A servo reads its position from a potentiometer, and any slack between the two becomes steering error. This part links them.
- Above: a steel shaft with a blind socket, 4.2 mm across, with a flat 1.65 mm from the axis, 3.5 mm deep. The part stays in it for good.
- Below: the potentiometer's shaft, 2.5 mm across, with a flat 0.75 mm from the axis. It enters 3.2 mm, with both flats on the same side.
- No play in rotation, over 100° each way.
- The potentiometer goes in last, from below and by hand, with no more than about 50 N.
- Load: only the potentiometer's own friction.
- 5,000 a year, in a dry, greased housing.

There is hardly any torque to carry; the task is to grip two shafts without slack and without grinding anything to fit. Moulded acetal gives enough to do that.

The outside is 0.06 mm larger than the steel socket and 3.5 mm long, so it presses in and stays. Its leading edge is chamfered by 0.3 mm.

That press also squeezes the bore smaller. A bore moulded tight on the sensor's shaft would then be too stiff to fit by hand. So it is 0.1 mm clear a side, except at three crush ribs 0.25 mm wide. Two bear on the flat, 0.7 mm each side of its middle, and one opposite. The pair on the flat stops the shaft rocking. Fitting force is estimated at 25 to 45 N, to be tested.

A funnel at the lower end leads the sensor's shaft in, and the flat lets it enter one way only.

The model, in CadQuery:

```python
"""Sensor driver."""

import math

import cadquery as cq

LEAD_IN = 0.3
SENSOR_SHAFT = (2.5, 0.75)
DRIVER, DRIVER_L, DRIVER_PRESS = (4.2, 1.65), 3.5, 0.06
DRIVER_PLAY, DRIVER_GRIP, DRIVER_RIB_W, DRIVER_RIB_Y = 0.1, 0.01, 0.25, 0.7  # play and grip a side, before the steel socket closes the bore


def flatted_circle(diameter, flat):
    radius = diameter / 2
    y = math.sqrt(radius**2 - flat**2)
    return (
        cq.Workplane("XY")
        .moveTo(flat, -y)
        .lineTo(flat, y)
        .threePointArc((-radius, 0), (flat, -y))
        .close()
    )


def driver_bore():
    """Clear of the sensor's shaft but for its ribs, with a funnel at z = 0."""
    diameter, flat = SENSOR_SHAFT
    ribs = (
        cq.Workplane("XY")
        .pushPoints([(-diameter / 2, 0), (flat, -DRIVER_RIB_Y), (flat, DRIVER_RIB_Y)])
        .rect(flat, DRIVER_RIB_W)
        .extrude(DRIVER_L)
    )
    grip = flatted_circle(diameter - 2 * DRIVER_GRIP, flat - DRIVER_GRIP).extrude(DRIVER_L)
    funnel = cq.Solid.makeCone(diameter / 2 + LEAD_IN, flat - LEAD_IN, diameter / 2 - flat + 2 * LEAD_IN)
    return (
        flatted_circle(diameter + 2 * DRIVER_PLAY, flat + DRIVER_PLAY)
        .extrude(DRIVER_L)
        .cut(ribs)
        .union(grip)
        .union(cq.Workplane(obj=funnel))
    )


diameter, flat = DRIVER
result = (
    flatted_circle(diameter + DRIVER_PRESS, flat + DRIVER_PRESS / 2)
    .extrude(DRIVER_L)
    .faces(">Z")
    .chamfer(LEAD_IN)
    .cut(driver_bore())
)
```
